Design the spring that holds a bolt-on breaker's outer end on its mounting rail. The other end is screwed down. Fitters push the breaker on by hand and pull it off again, without tools at this end.

Datum: the middle of the rail's rounded crown, Y away from the panel's back. The rail is plastic, about 3.1 mm wide 8 mm below the crown, and stands 15 mm above its floor. The breaker's foot has a pocket for the spring, 8.4 mm long along the rail. Its roof is 0.7 above the crown, with corners rounded to 2.5. It is 8.1 wide at most, 1.8 below the crown, and narrows to 5.9 at its mouth, 5.5 below the crown. Beneath the mouth there is free room. The spring goes in sideways before the breaker is closed and must not pull out through the mouth. Indoor use, up to 90 °C. Quantity: 456,000 a year.

Two jaws joined by a crown, bent from one strip of spring steel 0.5 mm thick and 8 mm wide. The strip is sheared without scrap and formed on a multi-slide, which suits this volume.

The jaws lean in by 22 degrees from wide shoulders under the pocket's roof. The shoulders are wider than the 5.9 mm mouth, so the breaker's pull is taken by shape, with no fastener.

At the waist, 8 mm below the crown, the free gap is about 2.4 mm. The rail is 3.1 there, so each jaw opens by about 0.35 mm and stays pressed on. The jaws narrow below the foot, and the pocket leaves them room to spread.

Below the waist the lips flare out by 30 degrees for 2.8 mm, to find the rail when the breaker is pushed on. Bends have a 2 mm inside radius, four times the thickness, so hard strip can take them.

The model, in build123d:

```python
"""Rail clip. Spring jaws, shown free: the base's rail spreads them. Their shoulders lie in the case's dovetail; the origin is on the rail's crown."""

from itertools import pairwise
from math import radians, tan
from build123d import *

SIDES = (-1, 1)
CLIP_THICK = 0.5
CLIP_WIDTH = 8
CLIP_RADIUS = 2
CLIP_WAIST = 2.4
CLIP_REACH = 8
CLIP_LEAN = 22
CLIP_LIP = 2.8
CLIP_FLARE = 30


def strip(path, thick, radius, plane=Plane.XY):
    """Section of a folded sheet: path is its middle line, radius the inside of every bend."""
    points = [Vector(p) for p in path]
    ways = [(b - a).normalized() for a, b in pairwise(points)]
    lefts = [Vector(-way.Y, way.X) * thick / 2 for way in ways]
    with BuildSketch(plane) as sketch:
        with BuildLine():
            for side in SIDES:
                here = points[0] + lefts[0] * side
                for k, corner in enumerate(points[1:-1]):
                    setback = (radius + thick / 2) * tan(radians(ways[k].get_angle(ways[k + 1])) / 2)
                    start = corner - ways[k] * setback + lefts[k] * side
                    Line(here, start)
                    here = corner + ways[k + 1] * setback + lefts[k + 1] * side
                    TangentArc(start, here, tangent=ways[k])
                Line(here, points[-1] + lefts[-1] * side)
            for k in (0, -1):
                Line(points[k] + lefts[k], points[k] - lefts[k])
        make_face()
    return sketch.sketch


def mirrored(path):
    return path + [(-x, y) for x, y in reversed(path)]


def clip_jaw(y, out=0):
    """A point on the middle line of the rail clip's leaning jaw, or out beside it."""
    return CLIP_WAIST / 2 + out + (CLIP_REACH + y) * tan(radians(CLIP_LEAN)), y


lip = (CLIP_WAIST / 2 + CLIP_LIP * tan(radians(CLIP_FLARE)), -CLIP_REACH - CLIP_LIP)
with BuildPart() as part:
    extrude(strip(mirrored([lip, clip_jaw(-CLIP_REACH), clip_jaw(CLIP_THICK / 2)]), CLIP_THICK, CLIP_RADIUS), CLIP_WIDTH / 2, both=True)

result = part.part
```
